Design the support for the battery socket of a survey drone. Each battery change pushes and pulls the plug with up to 60 N.

- Datum: the plane on which the socket's flange bears, centred across; z up from the lower hub plate's inner face.
- Hub plates at z = 0 and z = 32, each with 3.2 mm holes at x = ±29, 3 mm inboard of the datum plane.
- Socket centre at z = 19. Flange 53 × 19 mm with 3.2 mm holes at x = ±23.
- Behind the flange the socket's body is 38 × 19 mm. Two 10 mm poles on a 14 mm pitch reach 12 mm inboard and must stay clear of metal.
- Outdoor use, light rain.
- 100 a year.

The plug's force must go straight into both hub plates, so the bracket is a solid frame that fills the 32 mm between them. It is milled from aluminium 6061-T6, 66 mm wide and 6 mm thick.

The threads set the thickness. M3 holes run 7.5 mm deep into the top and bottom edges at x = ±29, and 6 mm leaves 1.5 mm of metal on either side of them. Strength is no issue: each side column takes 30 N, which gives 30 × 19 × 13/32 = 232 N mm. At the socket's screw hole that is 232/63 = 4 MPa.

The window is 39 × 20 mm, 0.5 mm clear of the body all round, which keeps the poles well away from the frame. Its corners are rounded 2.5 mm for the cutter. The flange screws go into M3 threads through the full 6 mm at x = ±23, so no nut has to be held inside the hub.

CAD program (CadQuery, mm):

```python
"""Socket bracket."""

import cadquery as cq

PITCH = {2.5: 0.45, 3: 0.5, 4: 0.7, 5: 0.8, 6: 0.75}
HUB_GAP = 32
MAIN_SOCKET = (38, 19)
MAIN_SCREW = 23
MAIN_Z = 3
BRACKET_W, BRACKET_T, BRACKET_SCREW, BRACKET_THREAD = 66, 6, 29, 7.5


def pair(x, y=0):
    return [(-x, y), (x, y)]


def tap(plane, points, d, depth):
    """Blind threads, with the core hole that runs on under them."""
    return (
        plane.pushPoints(points).hole(d, depth)
        .pushPoints(points).hole(d - PITCH[d], depth + 2 * PITCH[d])
    )


MAIN_AT = (0, HUB_GAP / 2 + MAIN_Z)
MAIN_SCREWS = pair(MAIN_SCREW, MAIN_AT[1])


def make_socket_bracket():
    """Screwed between the hub plates, it takes the push and pull on the battery socket; y is up and z outward."""
    window = (
        cq.Workplane("XY")
        .center(*MAIN_AT)
        .rect(*[size + 1 for size in MAIN_SOCKET])
        .extrude(-BRACKET_T)
        .edges("|Z").fillet(2.5)
    )
    bracket = (
        cq.Workplane("XY")
        .center(0, HUB_GAP / 2)
        .rect(BRACKET_W, HUB_GAP)
        .extrude(-BRACKET_T)
        .edges("|Z").fillet(0.5)
        .cut(window)
        .faces(">Z").workplane(origin=(0, 0, 0))
        .pushPoints(MAIN_SCREWS).hole(3)
    )
    for end in ("<Y", ">Y"):
        plane = bracket.faces(end).workplane(origin=(0, 0, -BRACKET_T / 2))
        bracket = tap(plane, pair(BRACKET_SCREW), 3, BRACKET_THREAD)
    return bracket


result = make_socket_bracket()
```
